The battery bay in the tail of a robotic mower needs a cover that keeps out hose water and holds the pack still. Heights are from the ground, depths from the plane of six screw bosses. These stand 73 mm to each side at heights 70 and 122 mm, and 24 mm to each side at 140 mm, and take 3.5 mm screws. The bay's mouth is 121 x 69.5 mm, centred at height 96 mm, and its rim ends 2 mm inside the plane; a 3 mm foam gasket goes between. The pack ends 8 mm inside the plane, and a foam pad of 100 x 24 x 11 mm presses on it at height 112 mm. The pack's handle, 72 mm wide, sticks out 14 mm past the plane at heights 73 to 79 mm. The housing's edge lies above height 151 mm. Yearly need: 30,000.

Gasket and pad both push outward, so the cover must stay flat between its screws, and it must make room for the handle. It is an ASA moulding with a plate of 162 x 90 x 3 mm.

A hollow bulge, 116 mm wide and 21 mm deep, takes the handle with 4 mm to spare behind it. It also stiffens the lower edge, where the screws are 146 mm apart. Higher up, two ribs stand 6.5 mm inward at heights 97 and 127 mm. They stiffen the plate and lie just above and below the pad, so they also show where to glue it.

The plate bears on the bosses, not on the foam. That fixes the squeeze: 1 mm of the gasket's 3 mm, and 3 mm of the pad's 11 mm. Inside corners between plate and bulge have 1.5 mm radii. The rib roots have only 0.6 mm.

The model, in CadQuery:

```python
"""Battery hatch.

z is the height from the ground. x points outward, and the plane of the screw bosses lies at x = 120.
"""

from math import hypot, radians, tan
import cadquery as cq

WALL = 3
DRAFT, RIB_DRAFT = 1, 0.6
COVE = 1.5
CLEAR_R = 2
SIDES = (-1, 1)
BAY_SIDE = 60.4
HATCH_X, HATCH_SCREWS, HATCH_RIBS = 120, [(s * y, z) for y, z in ((73, 70), (73, 122), (24, 140)) for s in SIDES], (97, 127)


def prism(z, long, wide, radius, x0, x1, inset=0.0, draft=0.0, datum=HATCH_X):
    """A rounded oblong, centred at height z, from x0 to x1. It has its size at datum, and narrows toward +x by draft."""

    def section(x):
        lean = inset + (x - datum) * tan(radians(draft))
        sketch = cq.Sketch().rect(long - 2 * lean, wide - 2 * lean)
        if radius:
            sketch = sketch.vertices().fillet(radius - lean).reset()
        return sketch.moved(cq.Location(cq.Vector(0, 0, x)))

    return cq.Workplane("YZ", origin=(0, 0, z)).placeSketch(section(x0), section(x1)).loft(ruled=True)


def below(drop):
    """All that lies under the sloping top of the grip, which is moved down by drop, square to the slope."""
    dz = drop * hypot(50, 40) / 50
    return (
        cq.Workplane("XZ")
        .polyline([(100, 118 - dz), (150, 78 - dz), (150, -100), (100, -100)])
        .close()
        .extrude(600, both=True)
    )


def grip(t):
    """The grip low on the plate, with its faces moved inward by t."""
    return prism(77, 116, 34, 6, HATCH_X - t, 141 - t, t, 3).intersect(below(t))


# the plate, and the hollow grip low on it
plate = prism(101, 162, 90, 9, HATCH_X, HATCH_X + WALL, draft=DRAFT)
face_x = HATCH_X + WALL
hatch = (
    plate.union(grip(0))
    .edges(cq.selectors.BoxSelector((face_x - 0.1, -59, 59), (face_x + 0.1, 59, 95), boundingbox=True))
    .fillet(COVE)
)

# the edges of the hollow's floor and of its sloping top
hatch = (
    hatch.cut(grip(WALL))
    .edges(cq.selectors.BoxSelector((130, -54.8, 62), (139, 54.8, 90.5)))
    .fillet(COVE)
)

for z in HATCH_RIBS:  # above and below the pad
    hatch = hatch.union(
        prism(z, 2 * (BAY_SIDE - 5), 1.8, 0, HATCH_X - 6.5, HATCH_X + 1, draft=-RIB_DRAFT, datum=HATCH_X - 6.5)
    )
hatch = hatch.edges(
    cq.selectors.BoxSelector((HATCH_X - 0.1, -57, 95), (HATCH_X + 0.1, 57, 129), boundingbox=True)
).fillet(0.6)

hatch = (
    hatch.copyWorkplane(cq.Workplane("YZ", origin=(face_x, 0, 0)))
    .pushPoints(HATCH_SCREWS)
    .hole(2 * CLEAR_R, 4)
)

result = hatch
```
